The upper arm of a robot is an open aluminium trough, 120 mm wide and 46 mm high, with 12 mm side walls, a 6 mm floor and round ends centred 700 mm apart. Its cover must close it, stiffen it against twist and carry the cables' fittings.

Positions are along the arm from the shoulder's centre, and across from the middle line:

- Arm: M4 threads at 20, 185, 350, 515 and 680 mm, ±54 mm across.
- Cable channel on top: 40 mm wide, M4 screws at 140, 335 and 525 mm, ±15.5 mm. They reach 4 mm below its foot.
- Cable tube at the elbow, 700 mm: 20 mm outside, on a flange with three M4 screws on a 50 mm circle, one of them at 725 mm on the middle line. The tube is bent, is welded to the flange and runs on through the cover into the arm.
- Load: the forearm hangs to one side and twists the arm with about 60 N m.
- The cover may add 6 mm at most to the arm's thickness.
- Outdoor use, 20 a year.

Closing the trough turns it into a box, and a flat plate with the arm's own outline does that. I laser-cut it from 4 mm 6061-T6, 820 × 120 mm, then drill and tap it in a jig.

The box's middle lines enclose about 108 × 45 mm. A twist of 60 N m makes a shear flow of 60,000 / (2 × 108 × 45) = 6.2 N/mm, or 1.5 MPa in the plate. Over the 165 mm between screws that comes to 1 kN. Countersunk heads carry it on their cones, and lie flush.

Four millimetres is also enough to thread: it gives M4 almost six turns for the channel and the flange, with no loose nuts inside a closed arm. A 26 mm hole at the elbow lets the wires through with room round the tube. A router breaks the outer edge before painting.

The model, in FreeCAD:

```python
"""Arm cover."""

from math import cos, radians, sin

import FreeCAD as App
import Part
from FreeCAD import Vector

CLEAR = {3: 3.4, 4: 4.5, 5: 5.5, 6: 6.6, 8: 9, 10: 11, 12: 13.5}
UPPER_ARM = 700
ARM_W = 120
ARM_COVER_T = 4
ARM_SCREWS = [(x, s * 54) for x in (20, 185, 350, 515, 680) for s in (-1, 1)]
STRIP_SCREWS = [(x, s * 15.5) for x in (140, 335, 525) for s in (-1, 1)]
CONDUIT_D = 20
FLANGE_PCD = 50


def holes(shape, d, start, end, at):
    low, height = min(start, end), abs(end - start)
    return shape.cut([Part.makeCylinder(d / 2, height, Vector(x, y, low)) for x, y in at])


def slot(a, b, width, start, end):
    """A round-ended bar or slot between the centres a and b."""
    a, b = Vector(*a, start), Vector(*b, start)
    along = (b - a).normalize() * (width / 2)
    side = Vector(-along.y, along.x, 0)
    outline = Part.Wire([
        Part.LineSegment(a - side, b - side).toShape(),
        Part.Arc(b - side, b + along, b + side).toShape(),
        Part.LineSegment(b + side, a + side).toShape(),
        Part.Arc(a + side, a - along, a - side).toShape(),
    ])
    return Part.Face(outline).extrude(Vector(0, 0, end - start))


def sink(shape, d, size, mouth, inward, at):
    """A 90 degree countersink of that size on holes of diameter d; inward is +1 or -1 along the axis."""
    way = Vector(0, 0, inward)
    return shape.cut([Part.makeCone(d / 2 + size, d / 2, size, Vector(x, y, mouth), way) for x, y in at])


def countersunk(shape, size, mouth, end, at):
    """Holes for ISO 10642 screws."""
    shape = holes(shape, CLEAR[size], mouth, end, at)
    return sink(shape, CLEAR[size], (2.24 * size - CLEAR[size]) / 2, mouth, 1 if end > mouth else -1, at)


def polar(radius, angle, about=(0, 0)):
    return about[0] + radius * cos(radians(angle)), about[1] + radius * sin(radians(angle))


def circle_of(number, pcd, first=45, about=(0, 0)):
    return [polar(pcd / 2, first + 360 * k / number, about) for k in range(number)]


ARM_HUBS = [(0, 0), (UPPER_ARM, 0)]

cover = slot(*ARM_HUBS, ARM_W, 0, ARM_COVER_T)
cover = countersunk(cover, 4, ARM_COVER_T, 0, ARM_SCREWS)
cover = holes(cover, CONDUIT_D + 6, 0, ARM_COVER_T, ARM_HUBS[1:])
cover = holes(cover, 4, 0, ARM_COVER_T, STRIP_SCREWS + circle_of(3, FLANGE_PCD, 0, ARM_HUBS[1]))

result = cover
Part.show(result)
```
